Three screw columns lift a robot's deck, driven by one central gearmotor. This part carries them between two frame walls. The datum is the motor axis, x lengthwise, seen from above.

- Walls: inner faces at y = ±146. M6 screws come through them at x = -100, 20 and 140, and 5 mm dowels at x = -42 and 80. The walls take these dowels in lengthwise slots, 7 mm long and 5.1 mm high.
- Gearmotor, on top: 50 mm pilot, four M5 threads on a 70 mm circle.
- Columns: at (116, 0) and (-58, ±100.5), each with a 44 mm pilot and four M5 screws on a 78 mm circle.
- Gears turn below and need exact centres.
- Electrical units on top, M4: (4, -112), (156, -112), (16, -56), (64, -56), (-2, 112), (168, 112). One needs cooling.
- Gear covers on the end faces, M4: y = ±100 at the -x end, ±30 at the +x end.
- Worst load: 3.2 kN down on one side column with 1.5 kN up on the other.
- 60 a year.

One flat plate of 6061 can hold everything, and its aluminium carries heat away from the electrical unit. The blank is laser-cut. The motor and column seats are then bored in one set-up, because their spacing is the gears' centre distance.

The plate is 299 × 292 mm and 12 mm thick. The loaded side column stands 45.5 mm from its wall, where the reaction is 2.5 kN. That bends the plate with 112 N m. Counting only 45 mm of plate on either side of the bore, that gives roughly 52 MPa.

The thickness also serves the edges, where M6 threads and reamed dowel holes take the walls. The dowels set the plate's height and level. The walls' slots leave them free lengthwise, so there the clamped screws alone hold the plate.

The motor's screws enter from below into counterbores, so their heads stay clear of the gears. Column and unit screws go into threads in the plate, which needs no nuts underneath.

The part in CadQuery (millimetres):

```python
"""Lift base. z points down, so that the counterbores are on top."""

import math
import cadquery as cq

WHEEL_Y = 236
MOTOR_Z = -78
MOTOR_PILOT = 50
MOTOR_SCREW_R = 35
PLATE_T = 12
WALL_OUT = WHEEL_Y + MOTOR_Z
WALL_IN = WALL_OUT - PLATE_T
CROSS_TOP = 168
DOWEL_D = 5
DOWEL_SEAT = DOWEL_D - 0.03
COLUMN_R = 116
COLUMN_ANGLES = (0, 120, 240)
LIFT_BASE_Z, LIFT_BASE_X, LIFT_SCREW_X, LIFT_DOWEL_X = 204, (-125, 174), (-100, 20, 140), (-42, 80)
LIFT_TOP = LIFT_BASE_Z + PLATE_T
SEAT_PILOT = 44
COLUMN_SCREW_R = 39
HOOD_SCREW_X = 30
APRON_SCREW_Y = 100
TRAY_T = 3
TRAY_TOP = CROSS_TOP + TRAY_T
SHELF_Z = 218
SHELF_TOP = SHELF_Z + TRAY_T
EAR_L = 12
UNIT_SIZE = {"Servo drive": (80, 72, 30), "Contactor": (56, 40, 50), "Precharge resistor": (40, 20, 16), "Shunt regulator": (76, 48, 36), "Distribution block": (100, 34, 22), "Converter": (44, 38, 55),
             "Ethernet switch": (44, 38, 55), "Rectifier": (140, 60, 48), "Inertial sensor": (36, 36, 14), "Safety controller": (158, 56, 22), "Computer": (170, 84, 44), "Backup supply": (66, 80, 44)}
UNIT_AT = {"Servo drive": [(-290, -102, TRAY_TOP, 0), (-290, 102, TRAY_TOP, 0), (290, -102, TRAY_TOP, 180), (290, 102, TRAY_TOP, 180), (290, 0, TRAY_TOP, 180)],
           "Contactor": [(-188, -95, TRAY_TOP, 90), (-265, 0, TRAY_TOP, 90)], "Precharge resistor": [(-197, -19, TRAY_TOP, 90)], "Shunt regulator": [(-319, 0, TRAY_TOP, 90)],
           "Distribution block": [(-191, 80, TRAY_TOP, 90)], "Converter": [(195, 108, TRAY_TOP, 90)], "Ethernet switch": [(195, -108, TRAY_TOP, 90)], "Rectifier": [(80, -112, LIFT_TOP, 0)],
           "Inertial sensor": [(40, -56, LIFT_TOP, 0)], "Safety controller": [(83, 112, LIFT_TOP, 0)], "Computer": [(0, -214, SHELF_TOP, 0)], "Backup supply": [(-55, 222, SHELF_TOP, 180)]}
PITCH = {3: 0.5, 4: 0.7, 5: 0.8, 6: 1, 8: 1.25}
CLEAR = {3: 3.4, 4: 4.5, 5: 5.5, 6: 6.6, 8: 9}
COUNTERBORE = {5: (10, 5.5), 6: (11, 6.5)}  # diameter, depth
TAP_DEPTH, SHORT_TAP = 16, 10


def polar(r, angle):
    return r * math.cos(math.radians(angle)), r * math.sin(math.radians(angle))


def cross(r, start=45):
    """Four places on a bolt circle."""
    return [polar(r, start + 90 * k) for k in range(4)]


def facing(origin, normal):
    return cq.Plane(origin=origin, normal=normal).location


COLUMNS = [polar(COLUMN_R, a) for a in COLUMN_ANGLES]


def round_columns(r):
    return [(x + u, y + v) for x, y in COLUMNS for u, v in cross(r)]


def unit_screws(*names):
    """The two screws of each of these electric units."""
    spans = [(x, y, z, polar(UNIT_SIZE[name][0] / 2 + EAR_L / 2, turn)) for name in names for x, y, z, turn in UNIT_AT[name]]
    return [(x + s * u, y + s * v, z) for x, y, z, (u, v) in spans for s in (-1, 1)]


def blind(places, d, depth, drill, drill_depth):
    """A drilled hole with its point, widened to d down to depth."""
    tip = drill / 2 / math.tan(math.radians(59))
    tool = (
        cq.Workplane("XZ")
        .polyline([(0, 0), (d / 2, 0), (d / 2, -depth), (drill / 2, -depth), (drill / 2, -drill_depth), (0, -drill_depth - tip)])
        .close()
        .revolve(360, (0, 0, 0), (0, 1, 0))
        .val()
    )
    return cq.Compound.makeCompound([tool.moved(place) for place in places])


def tapped(places, d, depth=TAP_DEPTH):
    return blind(places, d, depth, d - PITCH[d], depth + 3 * PITCH[d])


def reamed(places, d, depth):
    return blind(places, d, depth, round(d - 0.2, 1), depth + 0.5)


middle = PLATE_T / 2
base = (
    cq.Workplane("XY", origin=(sum(LIFT_BASE_X) / 2, 0, 0))
    .box(LIFT_BASE_X[1] - LIFT_BASE_X[0], 2 * WALL_IN, PLATE_T, centered=(True, True, False))
    .faces(">Z")
    .workplane(origin=(0, 0, PLATE_T))
    .hole(MOTOR_PILOT)
    .pushPoints(COLUMNS)
    .hole(SEAT_PILOT)
    .pushPoints(round_columns(COLUMN_SCREW_R))
    .hole(5)
    .pushPoints([(x, -y) for x, y, z in unit_screws(*UNIT_AT) if z == LIFT_TOP])
    .hole(4)
    .pushPoints(cross(MOTOR_SCREW_R))
    .cboreHole(CLEAR[5], *COUNTERBORE[5])
    .cut(tapped([facing((x, s * WALL_IN, middle), (0, s, 0)) for x in LIFT_SCREW_X for s in (-1, 1)], 6))
    .cut(reamed([facing((x, s * WALL_IN, middle), (0, s, 0)) for x in LIFT_DOWEL_X for s in (-1, 1)], DOWEL_SEAT, 13))
    .cut(tapped([facing((x, s * y, middle), (x, 0, 0)) for x, y in zip(LIFT_BASE_X, (APRON_SCREW_Y, HOOD_SCREW_X)) for s in (-1, 1)], 4, SHORT_TAP))
)

result = base
```
